A welding robot carries its wire feeder on top of the elbow, overhanging to the rear. The part between feeder and elbow is wanted, 300 a year.

Coordinates in mm on the elbow's flat top: y forward, x to the left as one looks forward.
- Elbow: M8 threads at x −46 and −10, y −4 and 42. The flat supports the part only forward of y −18; a drive housing begins at y 64.
- Feeder: 6 kg, M8 holes at (12, −229), (12, −114), (12, −60) and (−38, −60).
- The elbow swings fast and can turn over: allow three times the feeder's weight in any direction.
- The torch cable's guide has a 41 mm bore with its axis 112 mm above the flat, so the cable can lie as low as 91 mm, and the feeder must fit beneath it.
- Spatter and dust.

The feeder's weight acts about 98 mm behind the last support, so at three times its weight the moment there is 3 × 6 × 9.81 × 0.098 = 17 N m. A flat 4 mm steel plate 90 mm wide has a section modulus of 90 × 4² / 6 = 240 mm³, which gives 72 MPa. Turned over, the plate hangs from the screws at y −4 instead: the lever grows to 112 mm and the moment to 19.8 N m, and the two holes leave 72 mm of width, or 192 mm³, which gives 103 MPa. S235 takes that well, even without any stiffening.

Only one feeder hole lies far back, so behind y −138 the plate narrows to a tongue 40 mm wide. Flat, that tongue would be springy. One long edge is therefore bent up along the whole 310 mm. Its 16 mm straight leg alone has 4 × 16³ / 12 = 1,365 mm⁴, against 213 for the flat tongue.

The lip stands 20 mm above the plate, well below the cable. Eight 9 mm holes serve elbow and feeder. One laser cut and one bend make the piece, and powder coating protects it.

The part in build123d (millimetres):

```python
"""Feeder shelf. x and y are the brief's, but z points down: z = 0 is the upper face, z = 4 lies on the elbow's flat, and the lip rises to z = -20."""

import math
from functools import cache
from typing import NamedTuple
from build123d import *

SHOULDER_OFFSET, SHOULDER_HEIGHT = 160, 440
ARM_LENGTH = 580
WAIST = -41
LEAN = 53.5
PITCH = 33
HOME = Location()
BASE = Pos(0, 0, 16)  # on the steel bed that its four screws go into
TURRET = BASE * Rot(0, 0, WAIST)
ARM = TURRET * Pos(0, -SHOULDER_OFFSET, SHOULDER_HEIGHT) * Rot(-LEAN, 0, 0)
ELBOW = ARM * Pos(0, 0, ARM_LENGTH) * Rot(LEAN + PITCH, 0, 0)
FLIP = Rot(180, 0, 0)
REAR = Plane((0, 0, 0), (-1, 0, 0), (0, 1, 0)).location  # z along the link's +y
FRONT = Plane.XZ.location  # z along the link's -y
LEAD_IN = 0.5
SEAL_SLOPE, GLAND_LEAD, GLAND_EDGE = math.tan(math.radians(20)), 1.5, 0.3  # lead-ins for a radial O-ring, ISO 3601-2: slope, length in the gland, radius of its edges
THREAD_PITCH = {3: 0.5, 4: 0.7, 5: 0.8, 6: 1, 8: 1.25, 10: 1.5, 12: 1.75, 16: 2}
CLEARANCE = {3: 3.4, 4: 4.5, 5: 5.5, 6: 6.6, 8: 9, 10: 11, 12: 13.5, 16: 18}
HEAD = {3: 5.5, 4: 7, 5: 8.5, 6: 10, 8: 13, 10: 16, 12: 18, 16: 24}  # ISO 4762
COUNTERBORE = {3: 6.5, 4: 8, 5: 10, 6: 11, 8: 15, 10: 18, 12: 21, 16: 33}


def polar(radius, angle, centre=(0, 0)):
    return centre[0] + radius * math.cos(math.radians(angle)), centre[1] + radius * math.sin(math.radians(angle))


def ring_of(pcd, count, start=0):
    return [polar(pcd / 2, start + 360 * k / count) for k in range(count)]


def corners(width, height, centre=(0, 0)):
    return [(centre[0] + i * width / 2, centre[1] + j * height / 2) for i, j in ((1, 1), (-1, 1), (-1, -1), (1, -1))]


class Bore(NamedTuple):
    """A machined hole. kind: drill (through), blind, tap, ream, spot (flat counterbore), seat (bored, with a lead-in) or gland (of a radial O-ring). way points out of it."""
    at: Vector
    way: Vector
    kind: str
    d: float
    depth: float
    core: float = 0  # the diameter that is already open
    pitch: float = 0


def bores(at, kind, d, depth, spots=((0, 0),), z=0, core=0, pitch=0):
    way = (at * Pos(0, 0, 1)).position - at.position
    pitch = pitch or (THREAD_PITCH[d] if kind == "tap" else 0)
    return [Bore((at * Pos(x, y, z)).position, way, kind, d, depth, core, pitch) for x, y in spots]


class Bolts(NamedTuple):
    """A set of screws. at: the tapped face, z toward the heads; grip: from there to the heads."""
    at: Location
    spots: list
    m: int
    length: float
    grip: float
    standard: str = "ISO4762"

    def tapped(self, place, depth=0):
        depth = depth or math.ceil(self.length - self.grip + 1.5 * THREAD_PITCH[self.m])
        return bores(place.inverse() * self.at, "tap", self.m, depth, self.spots)

    def clear(self, place, top=None, bottom=0):
        at, top = place.inverse() * self.at, self.grip if top is None else top
        sunk = bores(at, "spot", COUNTERBORE[self.m], top - self.grip, self.spots, top) if top > self.grip else []
        return bores(at, "drill", CLEARANCE[self.m], top - bottom, self.spots, top) + sunk

    def screws(self):
        return [self.at * Pos(x, y, self.grip) * make_screw(self.standard, self.m, self.length) for x, y in self.spots]


SHELF_Y, SHELF_T = 88, 4
SHELF = [(-58, 58, 5), (-58, -112, 8), (-32, -138, 8), (-8, -138, 5), (-8, -252, 3), (32, -252), (32, 58)]
SHELF_HOLES = [(12, -229), (12, -114), (-38, -60), (12, -60)]  # for the wire feeder
SHELF_AT = ELBOW * Pos(0, SHELF_Y + SHELF_T, 0) * FRONT
SHELF_BOLTS = Bolts(ELBOW * Pos(0, SHELF_Y, 0) * REAR, corners(36, 46, (28, 19)), 8, 16, SHELF_T)


def lobes(circles, inset=0):
    """The outline that a taut band makes round circles (x, y, r), counter-clockwise; r < 0 lies outside it."""
    circles = [(Vector(x, y), r - inset) for x, y, r in circles]
    runs = []
    for (p, a), (q, b) in zip(circles, circles[1:] + circles[:1]):
        out = (q - p).normalized().rotate(Axis.Z, -math.degrees(math.acos((a - b) / (q - p).length)))
        runs.append((p + out * a, q + out * b, out))
    edges = []
    for (centre, r), before, after in zip(circles, runs[-1:] + runs[:-1], runs):
        if (before[1] - after[0]).length > 1e-6:
            edges.append(Edge.make_tangent_arc(before[1], before[2].rotate(Axis.Z, 90), after[0]))
        edges.append(Edge.make_line(after[0], after[1]))
    return Face(Wire(edges))


def outline(points, inset=0):
    """A polygon whose corners (x, y, r) are rounded."""
    if sum(p[0] * q[1] - q[0] * p[1] for p, q in zip(points, points[1:] + points[:1])) < 0:
        points = points[::-1]
    circles = []
    for before, corner, after in zip(points[-1:] + points[:-1], points, points[1:] + points[:1]):
        at, r = Vector(*corner[:2]), corner[2] if len(corner) > 2 else 0
        a, b = (at - Vector(*before[:2])).normalized(), (Vector(*after[:2]) - at).normalized()
        turn = math.copysign(1, a.cross(b).Z)
        r = turn * max(r - turn * inset, 3) if r and inset else turn * r
        centre = at + (a + b).rotate(Axis.Z, 90) * ((r + inset) / (1 + a.dot(b)))
        circles.append((centre.X, centre.Y, r))
    return lobes(circles)


def disc(radius, at=(0, 0)):
    return Pos(*at) * Face(Wire.make_circle(radius))


def slab(face, start, end, on=HOME, lean=0, edge=0):
    """The face, laid on a frame and drawn from one height to another, with draft and a rounded far edge."""
    foot = Plane(on * Pos(0, 0, start) * (HOME if end > start else FLIP))
    with BuildPart() as block:
        extrude(on * Pos(0, 0, start) * face, amount=abs(end - start), dir=foot.z_dir)
        if lean:
            draft([f for f in block.faces() if abs(f.normal_at().dot(foot.z_dir)) < 0.5], foot, lean)
        if edge:
            fillet(block.faces().filter_by(foot).sort_by(Axis((0, 0, 0), foot.z_dir))[-1].edges(), edge)
    return block.part


def section(points):
    """Half a turned piece, from (r, z) points."""
    return Face(Wire.make_polygon([(r, 0, z) for r, z in points]))


def hexagon(across):
    return outline(ring_of(across / math.cos(math.pi / 6), 6))


def gland_section(bore):
    """Half a gland, as (r, z): its mouth is a cone with rounded edges."""
    r = bore.d / 2
    mouth = r + GLAND_LEAD * SEAL_SLOPE
    return outline([(0, 1), (mouth + 1, 1), (mouth + 1, 0), (mouth, 0, GLAND_EDGE), (r, -GLAND_LEAD, GLAND_EDGE), (r, -bore.depth), (0, -bore.depth)])


def hole_shape(bore):
    r, deep, place = bore.d / 2, -bore.depth, Plane(bore.at, z_dir=bore.way).location
    if bore.kind == "gland":
        return place * Solid.revolve(FRONT * gland_section(bore), 360, Axis.Z)
    if bore.kind == "tap":  # the tap drill goes three pitches on
        wall = [(r, 0), (r, deep), (r - bore.pitch / 2, deep), (r - bore.pitch / 2, deep - 3 * bore.pitch)]
    elif bore.kind == "seat":
        wall = [(r + LEAD_IN, 0), (r, -LEAD_IN), (r, deep)]
    else:
        wall = [(r, 0), (r, deep)]
    point = 0.3 * bore.d * (bore.kind in ("ream", "blind"))
    return place * Solid.revolve(section([(0, 0), *wall, (0, wall[-1][1] - point)]), 360, Axis.Z)


def drill(holes):
    for kind in ("seat", "spot", "gland", "drill", "blind", "tap", "ream"):
        if shapes := [hole_shape(bore) for bore in holes if bore.kind == kind]:
            add(shapes, mode=Mode.SUBTRACT)


class Sheet(NamedTuple):
    """shape lies on z = 0. holes: (x, y, d); cutouts: faces; flanges: (from, to, leg, holes as (along, down, d)), bent toward -z at inner radius t."""
    t: float
    shape: Face
    holes: list = ()
    cutouts: list = ()
    flanges: list = ()
    tapped: list = ()


def clear_of(bolts, place):
    return [(b.at.X, b.at.Y, b.d) for b in bolts.clear(place)]


SHELF_SHEET = Sheet(SHELF_T, outline(SHELF), [*clear_of(SHELF_BOLTS, SHELF_AT), *[(x, y, CLEARANCE[8]) for x, y in SHELF_HOLES]],
                    flanges=[(*SHELF[-2:], 16, ())])


@cache
def make_screw(standard, m, length):
    shank = [(0, -length), (0.4 * m, -length), (m / 2, 0.1 * m - length), (m / 2, 0)]
    if standard == "ISO4762":
        top, head = m, [(HEAD[m] / 2, 0), (HEAD[m] / 2, 0.9 * m), (HEAD[m] / 2 - 0.1 * m, m)]
    else:
        top, head = 0.55 * m, [(0.95 * m, 0), (0.95 * m, 0.1 * m), (0.75 * m, 0.35 * m), (0.4 * m, 0.55 * m)]
    with BuildPart() as screw:
        revolve(section([*shank, *head, (0, top)]), Axis.Z)
        add(slab(hexagon(0.8 * m if standard == "ISO4762" else 0.6 * m), top, 0.45 * top), mode=Mode.SUBTRACT)
    return screw.part


spec = SHELF_SHEET

t = spec.t
with BuildPart() as piece:
    extrude(spec.shape, amount=t, dir=(0, 0, 1))
    for start, end, leg, holes in spec.flanges:
        along = Vector(*end) - Vector(*start)
        edge = Plane(start, x_dir=along.rotate(Axis.Z, -90), z_dir=-along)
        with BuildSketch(edge) as bend:
            with BuildLine():
                Polyline((2 * t, -t), (2 * t, -t - leg), (t, -t - leg), (t, -t))
                RadiusArc((t, -t), (0, 0), -t)
                Line((0, 0), (0, t))
                RadiusArc((0, t), (2 * t, -t), 2 * t)
            make_face()
        extrude(amount=-along.length)
        drill([Bore(edge.from_local_coords((2 * t, -t - down, -s)), edge.x_dir, "drill", d, t) for s, down, d in holes])
    for cutout in [*spec.cutouts, *[disc(d / 2, (x, y)) for x, y, d in spec.holes]]:
        extrude(cutout, amount=t, dir=(0, 0, 1), mode=Mode.SUBTRACT)
    drill(spec.tapped)

result = piece.part
```
